- Covers a ring of screws where two parts of a robot's wrist are joined, keeps kitchen dirt out of their heads, and comes off for service.
- Seat: a groove round an aluminium tube, 76 mm across at its floor and 10 mm wide. One side is a 1 mm step up to 78 mm; the other is the end of the part.
- In the floor: eight countersunk M3 heads and one 4 mm pin, all below the surface, 5.5 mm from the tube's end.
- It may stand up to 1 mm proud of the 78 mm tube.
- The tube warms to about 60 °C; the outside is wiped daily.
- 2,400 a year, four to an arm.

With nothing but its own stretch to hold it, the band has to be elastic and stay so when warm. Silicone does, and it stands wiping.

It is a plain ring, so it is sliced from tube at 10 mm, the width of the seat. The bore is 74.8 mm on a 76 mm floor, a stretch of 1.6 %. Silicone grows about 0.00028 per K more than aluminium, so the grip lasts for 0.016 / 0.00028 = 57 K of warming, to above 75 °C.

The wall is 1.6 mm. Once stretched, the band stands about 0.6 mm proud of the tube, within the 1 mm allowed, and a fingertip can roll it out of its seat to reach the screws.

CAD program (build123d, mm):

```python
"""Narrow band."""

from types import SimpleNamespace as Sizes
from build123d import *

NARROW = Sizes(name="Narrow", r=39, bore=33, inner=27, spigot=10, band=10, ring=5.5, screw=3, length=10, count=8, pin=4)
BAND = 1
BAND_STRETCH = 0.6


def half_section(points, flowing=(), arcs=()):
    """The face to revolve about Z. From a point in flowing an S-curve runs on to the next, from one in arcs an arc."""
    with BuildSketch(Plane.XZ) as section:
        with BuildLine():
            for a, b in zip(points, points[1:] + points[:1]):
                if a in flowing:
                    third = (b[1] - a[1]) / 3
                    Bezier(a, (a[0], a[1] + third), (b[0], b[1] - third), b)
                elif a in arcs:
                    RadiusArc(a, b, arcs[a])
                else:
                    Line(a, b)
        make_face()
    return section.sketch


def ring_section(r0, r1, z0, z1):
    return half_section([(r0, z0), (r1, z0), (r1, z1), (r0, z1)])


c = NARROW

with BuildPart() as part:
    revolve(ring_section(c.r - BAND - BAND_STRETCH, c.r, -c.band, 0))

result = part.part
```
